A survey drone's pod has a lift-off hatch on top. Along the left edge of the opening, something must carry the hatch and centre it as it closes.

Datum: the front end of the hatch's lower edge, on the pod's centre plane; x runs aft along that edge, z up.
- The hatch is 238 mm long. Hatch and pod wall are both 1.2 mm ASA and meet edge to edge at z = 0.
- There, the wall's inside face is about 27 mm from the centre plane. It leans inward going up, and the hatch continues the same curve.
- A battery and circuit boards 44 mm wide lift out through the opening, so keep 22 mm clear on each side of the centre plane.
- It carries the hatch's weight and a hand's press. A tongue and a screw elsewhere hold the hatch down.
- Outdoors in sun, surfaces to 50 °C.
- 50 a year.

The piece has to hold to the pod below the edge and guide the hatch above it, so I make it one strip that laps both. It reaches 5 mm down the pod wall for glue and stands 4 mm up inside the hatch.

Its outer side follows the pod's inner surface with 0.1 mm left for the glue line. Because that surface leans inward, the upper part leans too, and the hatch slides down it to its place. No separate chamfer is needed.

The inner side is a flat face 23.3 mm from the centre plane, which leaves 1.3 mm beside the battery. That face is also the printing bed's face, so the curved side prints upward without support. The strip runs from x = 55 to 195, well clear of the opening's corners.

I print it in ASA: it bonds to the pod, grows with it in the sun and stands daylight.

CAD program (build123d, mm):

```python
"""Left hatch ledge."""

import functools
import math
from bisect import bisect
from itertools import accumulate
from build123d import *

RIGHT, LEFT = SIDES = (1, -1)
BOND = 0.1  # glue line
POD = ((26, 25, 46, 11, 2), (35, 20.2, 50.8, 15.3, 2), (50, 14.5, 56, 20.5, 2.1), (65, 10.5, 60.5, 23.5, 2.3),
       (85, 8.5, 65.5, 26, 2.6), (115, 8, 71, 28.5, 3), (150, 8, 76, 30, 3.3), (210, 8.5, 82.5, 30.5, 3.5),
       (270, 10, 87, 30.5, 3.5), (330, 11.5, 90, 30.5, 3.5), (410, 13.5, 93, 30, 3.5), (470, 16.5, 93, 28.5, 3.4),
       (525, 21.5, 90, 25, 3.2), (560, 28, 82, 21, 2.7), (590, 34, 73, 17, 2.2), (614, 36.8, 66.2, 14.7, 2),
       (626, 37.3, 65.7, 14.2, 2))
POD_DRAFT = 1.5
WALL = 1.2
HATCH_X = 84
HATCH_Z = 55
HATCH_SLOPE = 5.5
LEDGE_FROM, LEDGE_TO, LEDGE_Y, LEDGE_LAP, LEDGE_RISE = 55, 195, 23.3, 5, 4  # the hatch's rebate
MIN = Align.MIN


def tan(degrees):
    return math.tan(math.radians(degrees))


def between(rows, x):
    """A table's values at x, on curves through its rows that never overshoot them."""
    rates = [[(v - u) / (b[0] - a[0]) for u, v in zip(a[1:], b[1:])] for a, b in zip(rows, rows[1:])]
    slopes = [rates[0], *([2 * p * q / (p + q) if p * q > 0 else 0 for p, q in zip(a, b)] for a, b in zip(rates, rates[1:])), rates[-1]]
    k = min(max(bisect([row[0] for row in rows], x) - 1, 0), len(rows) - 2)
    h = rows[k + 1][0] - rows[k][0]
    t = (x - rows[k][0]) / h
    return [(1 + 2 * t) * (1 - t) ** 2 * a + t * (1 - t) ** 2 * h * p + t * t * (3 - 2 * t) * b + t * t * (t - 1) * h * q
            for a, b, p, q in zip(rows[k][1:], rows[k + 1][1:], slopes[k], slopes[k + 1])]


def pod_row(x, inset=0):
    """Belly, back, half width and fullness at x, inset square to the skin."""
    here, on = between(POD, x), between(POD, x + 0.1)
    return [v + way * inset * math.hypot(1, (w - v) / 0.1) for v, w, way in zip(here, on, (1, -1, -1, 0))]


def pod_arch(x, inset, side):
    """One half of the section at x, from belly to back, with draft at the seam."""
    belly, back, half, full = pod_row(x, inset)
    lean, turns = tan(POD_DRAFT) * half, [k * math.pi / 400 for k in range(401)]
    rise = [math.sin(t) ** (2 / full) if 0 < k < 400 else 0 for k, t in enumerate(turns)]
    fine = [Vector(x, side * half * r, (belly + back) / 2 - ((back - belly) / 2 - lean * r) * math.copysign(abs(math.cos(t)) ** (2 / full), math.cos(t))) for t, r in zip(turns, rise)]
    run = [0, *accumulate((b - a).length for a, b in zip(fine, fine[1:]))]
    stops = [(bisect(run, s := run[-1] * k / 12) - 1, s) for k in range(1, 12)]
    points = [fine[0], *(fine[i] + (fine[i + 1] - fine[i]) * ((s - run[i]) / (run[i + 1] - run[i])) for i, s in stops), fine[-1]]
    ways = [Vector(0, way * side * half, lean).normalized() * (run[-1] / 12) for way in (1, -1)]
    return Edge.make_spline(points, ways, parameters=list(range(13)), scale=False)


POD_STATIONS = range(POD[0][0], POD[-1][0] + 1, 15)


@functools.cache
def pod(inset=0):
    return Solid.make_loft([Wire([pod_arch(x, inset, side) for side in SIDES]) for x in POD_STATIONS])


HATCH = Pos(HATCH_X, 0, HATCH_Z) * Rot(0, -HATCH_SLOPE, 0)


@functools.cache
def hatch_skin(inset=0):
    return HATCH.inverse() * pod(inset)


def make_right_hatch_ledge():
    """Bonded inside the opening's edge. It leans in with the skin, and so leads the hatch to its seat."""
    with BuildPart() as ledge:
        with Locations((LEDGE_FROM, LEDGE_Y, -LEDGE_LAP)):
            Box(LEDGE_TO - LEDGE_FROM, 10, LEDGE_LAP + LEDGE_RISE, align=MIN)
        add(hatch_skin(WALL + BOND), mode=Mode.INTERSECT)
    return ledge.part


piece = make_right_hatch_ledge()
plane = Plane.XZ

with BuildPart() as other:
    mirror(piece, plane)

result = other.part
```
